- A toy drone holds its height with a barometer on its circuit board. Gusts from the rotors and light would disturb the reading, so something soft must cover the sensor while still letting slow pressure changes through.
- Above the sensor, a hollow round post on the cover ends 3.7 mm over the board. It is 5.0 mm across.
- The cover is fitted after the board and carries the piece with it, so the piece must stay on the post by itself.
- Nothing sticky may touch the sensor's air hole.
- Heights vary by a few tenths from one product to the next.
- One per drone, 200,000 a year; no wet glue.

Open-cell foam slows gusts and shades the sensor, yet still breathes. A round pad blanked from sheet on a steel-rule die is the cheapest form.

The sheet has adhesive on its upper face only. That face sticks to the post, and the bare face presses on the sensor, so the air hole stays clean.

The pad is 5.6 mm across, which overlaps the 5.0 mm post by 0.3 mm all round and forgives a slightly crooked placing. It is 5.0 mm thick for a 3.7 mm gap to the board, a squeeze of 1.3 mm or about a quarter. A barometer chip stands up to about 1 mm off the board, so over it the squeeze is at most about 2.3 mm, or nearly half, which soft open-cell foam takes; the post is hollow, so the middle of the pad can also give upward. A few tenths of variation in height then still leave it pressed down.

The part in CadQuery (millimetres):

```python
"""Barometer foam."""

import cadquery as cq

FOAM_D = 5.6
FOAM_H = 5.0

result = cq.Workplane("XY").circle(FOAM_D / 2).extrude(FOAM_H)
```
